A steel link pushes and pulls an insulating crossbar in a 1,000 V switch. One of these parts sits on each side of the link: together they insulate it, guide it sideways and give it a bearing.

1. The crossbar's core is a glass-fibre rod 10 mm in diameter.
2. The link is 2.5 mm thick and earthed, with an eye of 12.2 mm. It needs about 0.5 mm of side play.
3. From the link's mid-plane to the next moulded piece on the rod is 12.6 mm.
4. The link pulls with about 230 N in normal closing and rocks through less than a right angle, a few times a year.
5. The material must be flame-retardant. We need 40,000 a year.

The link's eye needs a bearing that also insulates, so the sleeve is moulded in flame-retardant PA6, which slides well on steel.

Each has a body 11 mm long and 14 mm across, and a nose 12 mm across and 1.5 mm long. The noses of two sleeves meet inside the eye. Together they are 3 mm long, so a 2.5 mm link keeps 0.5 mm of play between the shoulders, and no separate bush or spacer is needed. The pressure in the eye is 230 / (12 x 2.5) = 7.7 MPa, light for PA6.

At 12.5 mm overall, the sleeve leaves 0.1 mm to the next piece on the rod. The bore is 10.2 mm at the nose and widens towards the back.

The mould parts at the shoulder, where the diameter steps, and the outside narrows by 0.6 degrees in both directions from there. Chamfers at both ends of the bore ease it onto the rod.

CAD program (CadQuery, mm):

```python
"""Sleeve, nose up. z = 0 is the shoulder; the link's mid-plane is at the nose's end, z = 1.5."""

import math
import cadquery as cq

DRAFT = 0.6
PLAY = 0.2  # of the bore on the rod, in diameter
FORK_GAP = 3
BAR_D = 14
CORE_D = 10
BAR_BORE, BORE_CHAMFER = CORE_D + PLAY, 0.3
SLEEVE_L, BUSH_D = 11, 12  # the noses of two sleeves meet in a link's eye: they bush it and set its side play

slope = math.tan(math.radians(DRAFT))

sleeve = (
    cq.Workplane("XZ")
    .polyline([
        (BAR_BORE / 2, FORK_GAP / 2),
        (BUSH_D / 2 - slope * FORK_GAP / 2, FORK_GAP / 2),
        (BUSH_D / 2, 0),
        (BAR_D / 2, 0),
        (BAR_D / 2 - slope * SLEEVE_L, -SLEEVE_L),
        (BAR_BORE / 2 + slope * (FORK_GAP / 2 + SLEEVE_L), -SLEEVE_L),
    ])
    .close()
    .revolve(360, (0, 0, 0), (0, 1, 0))
)
sleeve = sleeve.faces("<Z").edges(cq.selectors.RadiusNthSelector(-1)).fillet(0.5)
for end in ("<Z", ">Z"):
    sleeve = sleeve.faces(end).edges(cq.selectors.RadiusNthSelector(0)).chamfer(BORE_CHAMFER)

result = sleeve
```
